A vertical micrometer stands behind a slide's rail, while the carriage it drives runs in front. This part is the finger that reaches from the carriage back through the rail to the spindle. Distances run rearward from its seat in the carriage.

- Seat: a keyway 5.04 mm wide and 1 mm deep, with one M2.5 screw from the front that enters up to 5.2 mm.
- The spindle's axis lies at 18.2 mm. It presses down on a 3 mm hardened ball, which the part must hold with its top 0.8 mm above the part.
- A spring at 5.5 mm presses up from below with up to 11.3 N.
- The window it passes through is 5.6 mm wide and ends at 22 mm. Its rounded ends are the slide's emergency stops.
- 300 a year.

A plain square bar does all of this. At 5 × 5 mm it fits the keyway with 0.04 mm of play, so one screw is enough to keep it square, and it has 0.3 mm on each side in the window. Its sharp edges meet the window's rounded ends at the stops.

Spring and spindle push in opposite directions 12.7 mm apart, which gives 11.3 × 12.7 = 144 N mm. On this section, less the screw hole, that is about 7 MPa. Aluminium 6061 is ample, milled and anodised.

The length is 21.5 mm, leaving 0.5 mm at the window's end and metal behind the ball. The ball is pressed into a 2.97 mm hole, 2.2 mm deep, so the spindle meets hard steel and not aluminium. The M2.5 thread is 6.5 mm deep, longer than the screw reaches.

The part in build123d (millimetres):

```python
"""Pusher. Its seat is at z = 0, rearward is -Z, and up, toward the spindle, is +X."""

from collections import namedtuple
from build123d import *

PITCH = {2: 0.4, 2.5: 0.45, 3: 0.5, 4: 0.7, 5: 0.8}
TAP_DEPTH = 5.5
Slide = namedtuple("Slide", "pedestal width trough carriage span gap race balls travel stroke offset ahead screw gib_screws")
X = Slide(pedestal=44.4, width=24, trough=16, carriage=44.4, span=50.8, gap=0.3, race=4, balls=9,
          travel=12.7, stroke=13, offset=-4.4, ahead=2.35, screw=(22.5, 7.6), gib_screws=(-19, 0, 19))
Y = Slide(pedestal=39.2, width=X.width, trough=X.trough, carriage=38.1, span=X.carriage, gap=X.gap, race=X.race, balls=7,
          travel=X.travel, stroke=X.stroke, offset=2, ahead=10.8, screw=(16, 10.4), gib_screws=(-14.5, 0, 14.5))
TUNNEL_H = 8.5
THRUST_SEAT = 2.97
COLUMN_Y = -13.5
PUSHER_W, PUSHER_L, PUSHER_TAP, BALL_DEPTH = 5, 21.5, 6.5, 2.2
KEYWAY_Z = TUNNEL_H + 1
TOP_ON_Z = (Align.CENTER, Align.CENTER, Align.MAX)


def facing(way, *points):
    """Hole mouths on a face that looks this way."""
    return [Plane(point, z_dir=way).location for point in points]


BALL_HOLE = facing((1, 0, 0), (PUSHER_W / 2, 0, -KEYWAY_Z - Y.span / 2 - COLUMN_Y))


def drill(holes, d, depth):
    with Locations(holes):
        Cylinder(d / 2, depth, align=TOP_ON_Z, mode=Mode.SUBTRACT)


def tap_blind(holes, d, depth=TAP_DEPTH):
    drill(holes, d, depth)
    drill(holes, d - PITCH[d], depth + 2 * PITCH[d])


with BuildPart() as pusher:
    Box(PUSHER_W, PUSHER_W, PUSHER_L, align=TOP_ON_Z)
    tap_blind([Pos()], 2.5, PUSHER_TAP)
    drill(BALL_HOLE, THRUST_SEAT, BALL_DEPTH)

result = pusher.part
```
